Design the sheet for a servo motor's stator core. The core is 66 mm long and takes 132 sheets, so we need 2,640,000 a year.

All sizes are from the shaft's axis:
- Rotor: eight poles, 77.2 mm outside over its band, up to 4000 rpm.
- Frame: aluminium, bore 122 mm, put on hot. It must still grip at 125 °C. A 2.5 mm pin at radius 59.6 sets the angle.
- Coils: twelve, one round each tooth, between radius 44 and 53.6. They are wound in place by a 2 mm needle that enters from the bore.
- End caps: one 2 mm peg per tooth at radius 55.4.

Torque is 4.8 N m for good and 42 N m for a second. The field alternates at up to 267 Hz.

Sixty-six millimetres over 132 sheets gives 0.5 mm, a stock gauge of M400-50A. Millions of identical flat pieces call for a progressive die; the strip carries baking varnish, which bonds the stack.

The bore is 78.5, for an air gap of 0.65. The slot mouths are 3 wide, so the needle passes with 0.5 each side. Teeth are 11 wide with parallel flanks, so the flux density stays even along them. Neighbouring teeth stand 120 electrical degrees apart, so the ring behind carries up to 0.58 of a tooth's peak flux. It is 5.2 thick at the middle of each slot, and the flux there is 0.58 x 11 / 5.2 = 1.2 times as dense as in the teeth.

The outside is 122.2. Aluminium outgrows steel by about 0.15 on this diameter at 125 °C, so 0.05 of the 0.2 tightness is left.

A 2.6 wide notch for the pin lies behind every tooth, so a sheet fits in any of twelve positions. The peg holes are 2.1. Slot corners have 0.25 radii.

The model, in FreeCAD:

```python
"""Stator lamination."""

import math
import FreeCAD as App
import Part
from FreeCAD import Vector

STATOR_D = 122
STATOR_TIGHT = 0.2
STATOR_PIN_AT = (59.6, 0)
TEETH, STATOR_SHEET, STATOR_BORE = 12, 0.5, 78.5
TOOTH_W, SHOE_BACK, SHOE_TIP, YOKE_FACE, SLOT_MOUTH, SLOT_R, PIN_NOTCH = 11, 42.7, 41, 54, 3, 0.25, 2.6
PEG_AT = (55.4, 0)
PEG_D = 2
PEG_PLAY = 0.1
ORIGIN, Z = Vector(0, 0, 0), Vector(0, 0, 1)


def polar(r, angle):
    return r * math.cos(math.radians(angle)), r * math.sin(math.radians(angle))


TOOTH_ANGLES = [360 * k / TEETH for k in range(TEETH)]
PEGS = [polar(PEG_AT[0], a) for a in TOOTH_ANGLES]
HALF_SLOT = 180 / TEETH


def slot_corners():
    """One slot, lying along +X between two teeth, from its mouth in the bore round and back."""
    def on_tooth(along, across):
        return polar(math.hypot(along, across), HALF_SLOT - math.degrees(math.atan2(across, along)))
    side = [(STATOR_BORE / 2 - 1, SLOT_MOUTH / 2), (SHOE_TIP, SLOT_MOUTH / 2), on_tooth(SHOE_BACK, TOOTH_W / 2), on_tooth(YOKE_FACE, TOOTH_W / 2)]
    return [*[(x, -y) for x, y in side], (YOKE_FACE / math.cos(math.radians(HALF_SLOT)), 0), *side[::-1]]


def pin_notch():
    """The notch for a pin at the rim, on +X: a round-ended slot that runs out through the edge."""
    x1, x2, r = STATOR_PIN_AT[0], STATOR_D / 2, PIN_NOTCH / 2
    a, b, c, d = Vector(x1, -r, 0), Vector(x2, -r, 0), Vector(x2, r, 0), Vector(x1, r, 0)
    outline = Part.Wire([
        Part.LineSegment(a, b).toShape(),
        Part.Arc(b, Vector(x2 + r, 0, 0), c).toShape(),
        Part.LineSegment(c, d).toShape(),
        Part.Arc(d, Vector(x1 - r, 0, 0), a).toShape(),
    ])
    return Part.Face(outline).extrude(Vector(0, 0, STATOR_SHEET))


corners = [Vector(x, y, 0) for x, y in slot_corners()]
slot = Part.Face(Part.makePolygon(corners + corners[:1])).extrude(Vector(0, 0, STATOR_SHEET))
upright = [e for e in slot.Edges if abs(e.CenterOfMass.z - STATOR_SHEET / 2) < 1e-6]
slot = slot.makeFillet(SLOT_R, upright)
notch = pin_notch()

# the bore's seam is turned into a slot, so that no tooth face is split
bore = Part.makeCylinder(STATOR_BORE / 2, STATOR_SHEET).rotated(ORIGIN, Z, HALF_SLOT)
lamination = Part.makeCylinder((STATOR_D + STATOR_TIGHT) / 2, STATOR_SHEET).cut(bore)

cuts = [slot.rotated(ORIGIN, Z, a + HALF_SLOT) for a in TOOTH_ANGLES]
cuts += [notch.rotated(ORIGIN, Z, a) for a in TOOTH_ANGLES]
cuts += [Part.makeCylinder((PEG_D + PEG_PLAY) / 2, STATOR_SHEET, Vector(x, y, 0)) for x, y in PEGS]
lamination = lamination.cut(cuts)

result = lamination
Part.show(result)
```
